Hoof nippers have two steel handles, and each needs a red covering that a wet hand can hold.

- The steel to be covered, with x from the tool's pivot and z = 0 at mid-height:
  - x = 172: y 14 to 24.5, z ±6, corners 2 mm
  - x = 212: y 15 to 24.5, z ±6, corners 2 mm
  - x = 252: y 16 to 24.5, z ±6.5, corners 2.5 mm
  - x = 292: y 17 to 24.5, z ±7.5, corners 3 mm
- Sides taper 5 degrees from z = 0. Past x = 292 the steel curls 6 mm toward +y and closes, rounded, at x = 311.5.
- A chamfered step 0.5 mm high runs round the steel, from x = 171.5 down to x = 172.
- The covering may add up to 3 mm outside the steel, to leave room for knuckles.
- Each hand squeezes with up to 400 N, and pulls along the handle.
- Mud, urine, disinfectant, drops.
- 40,000 a year, fitted to finished handles.

A soft, closed-ended sleeve suits a finished handle, and 40,000 a year pays for a mould. I choose red TPU, which stretches and stands rough use.

The inside follows the steel but is 0.2 mm tighter all round, so the sleeve grips before the glue sets. The outside stands 1.1 mm off the steel, well within the 3 mm allowed, which gives a moulded wall of 1.3 mm, nearly even for steady filling. The open mouth stops at the foot of the step, at x = 172, and stands 0.6 mm above its top.

The steel is 12 mm high at the mouth and 15 mm near the end, but it also narrows. Leaving out the corners, the mouth's girth of 43.4 mm has to pass over 45 mm, a stretch of about 4%. Once home, the sleeve is held by the taller, curled end as well as by glue.

A 2.5 mm hole in the far end lets the mould's core be held there too, and lets air out on fitting.

The model, in CadQuery:

```python
"""Grip."""

from math import cos, radians, sin, sqrt, tan
import cadquery as cq

draft = 5  # the sides keep their draft and a faint parting line
grip_x = 172
COVERED = [(grip_x, 14, 24.5, -6, 6, 2), (212, 15, 24.5, -6, 6, 2), (252, 16, 24.5, -6.5, 6.5, 2.5),
           (292, 17, 24.5, -7.5, 7.5, 3)]
tip_length, tip_curl = 19.5, 6  # past the last row the handle curls outward and closes
grip_wall = 1.1
grip_stretch = 0.2  # the sleeve is this much tighter than the steel all round
vent_d, vent_y = 2.5, 26  # in the far end: steadies the mould's core, and lets the air out on fitting


def handle_section(x, y0, y1, z0, z1, r, wall=0):
    """Flat faces, sides drafted from the parting, eased corners; wall grows it all round."""
    y0, y1, z0, z1 = y0 - wall, y1 + wall, z0 - wall, z1 + wall
    down, up = (abs(z) * tan(radians(draft)) for z in (z0, z1))
    points = [(y0, 0), (y0 + down, z0), (y1 - down, z0), (y1, 0), (y1 - up, z1), (y0 + up, z1)]
    section = cq.Wire.makePolygon([cq.Vector(x, y, z) for y, z in points], close=True)
    return section.fillet2D(r + wall, [v for v in section.Vertices() if abs(v.Z) > 0.5])


def tip_sections(wall=0):
    """The handle's last section, thinning to a round-ended spoon as it curls."""
    x, y0, y1, _, z1, r = COVERED[-1]
    sections = []
    for angle in range(0, 90, 7):
        along, thick = sin(radians(angle)), cos(radians(angle)) ** 0.7
        mid = (y0 + y1) / 2 + (tip_curl + wall / 2) * along * (0.1 + 0.9 * along)
        half, high = (y1 - y0) / 2 * thick, z1 * sqrt(1 - along**6)
        sections.append(handle_section(x + (tip_length + wall) * along, mid - half, mid + half, -high, high,
                                       r * thick, wall * thick**0.3))
    return sections


def make_handle_end(wall=0):
    """The length of the handle that the grip covers; wall grows it all round."""
    bar, tip = [handle_section(*row, wall) for row in COVERED], tip_sections(wall)
    return cq.Workplane(obj=cq.Solid.makeLoft(bar)).union(cq.Workplane(obj=cq.Solid.makeLoft(tip)))


def make_grip_room():
    """The sleeve's inside, with its vent."""
    vent = (
        cq.Workplane("YZ", origin=(COVERED[-1][0] + tip_length, vent_y, 0))
        .circle(vent_d / 2)
        .extrude(vent_d, both=True)
    )
    return make_handle_end(-grip_stretch).union(vent)


skin, room = make_handle_end(grip_wall), make_grip_room()
grip = skin.cut(room)

result = grip
```
